This part passes the lift screw's force into the moving stage of a mast.
- Datum: rear flange faces of the stage's two channels, on the centreline. The flanges span 167–205 mm to each side.
- A 19 mm cross tie, 410 mm wide, lies against the same flanges, directly below the part. Two gussets behind the tie, 55 mm off centre, support the part from below.
- Screw axis: 73 mm behind the datum. The 40 mm screw passes through. The nut's body is 63 mm in diameter and reaches 9.5 mm up into the part; its spherical seat (93 mm outside) pushes up from below. Six M6 shoulder screws on a 78 mm circle keep the nut from turning, none of them on the fore-and-aft line.
- Force: 24 kN upward, 45 kN at peak.
- At full lift, two 30 mm buffers strike the top, level with the screw and 56 mm to each side.
- On its stroke it passes a fixed opening: ±209 mm wide as far as 33 mm behind the datum, then tapering from ±168 mm to ±72 mm at 133 mm.
- At full lift, an inductive limit switch senses the part's rear edge. Its face stands 130 mm behind the datum and spans 30 mm to each side; its range is 15 mm.
- 120 a year.

A force of 24 kN acts 54 mm behind the cross tie, so the plate is a short bracket. It is laser-cut from 19.05 mm S355 and welded to channels, tie and gussets.

At the tie it is 290 mm wide. Even without the gussets the bending there is 24,000 × 54 / (290 × 19.05² / 6) = 74 MPa, and 139 MPa at the 45 kN peak.

The full 410 mm width is kept only over the first 19 mm, where it reaches both channels. There the plate steps in to 290 mm, and its sides then taper to 104 mm at the rear edge, 123 mm behind the flanges. This keeps the plate more than 20 mm from the fixed opening's sloping sides and 10 mm from its rear edge, and still leaves metal under both buffers. At full lift the rear edge stands 7 mm from the limit switch, within its range.

The 64 mm hole gives the nut body 0.5 mm all round, so the nut can follow its screw. Six tapped M6 holes take the shoulder screws.

The part in FreeCAD (millimetres):

```python
"""Nut plate. x runs rearward, and the channels' rear flange faces lie at x = 76.8; z = 0 is the underside."""

import math
import FreeCAD as App
import Part
from FreeCAD import Vector

T19 = 19.05
CHANNEL = 101.6
MAST_X = 26
MAST_BACK = MAST_X + CHANNEL / 2
INNER_Y = 205
SCREW_X = 150
LIFT_NUT_D = 63
LIFT_NUT_PCD = 78
LIFT_NUT_HOLES = (45, 90, 135, 225, 270, 315)


def about_x(half):
    """Completes an outline that is symmetric about the x axis."""
    return half + [(x, -y) for x, y in reversed(half)]


def circle_of(d, angles, centre=(0, 0)):
    """Points on a pitch circle."""
    return [(centre[0] + d / 2 * math.cos(math.radians(a)), centre[1] + d / 2 * math.sin(math.radians(a))) for a in angles]


def holes(d, points):
    """Cutters for holes square through the plate."""
    return [Part.makeCylinder(d / 2, T19 + 2, Vector(x, y, -1)) for x, y in points]


def make_nut_plate():
    outline = about_x([(MAST_BACK, INNER_Y), (MAST_BACK + T19, INNER_Y), (MAST_BACK + T19, 145), (200, 52)])
    corners = [Vector(x, y, 0) for x, y in outline]
    plate = Part.Face(Part.makePolygon(corners + corners[:1])).extrude(Vector(0, 0, T19))

    # Round the upright edges, except those at the ends of the plate
    upright = [e for e in plate.Edges if e.BoundBox.ZLength > T19 / 2 and abs(e.CenterOfMass.y) < INNER_Y - 1]
    plate = plate.makeFillet(10, upright)

    cutters = holes(LIFT_NUT_D + 1, [(SCREW_X, 0)])
    cutters += holes(6, circle_of(LIFT_NUT_PCD, LIFT_NUT_HOLES, (SCREW_X, 0)))
    return plate.cut(cutters)


result = make_nut_plate()
Part.show(result)
```
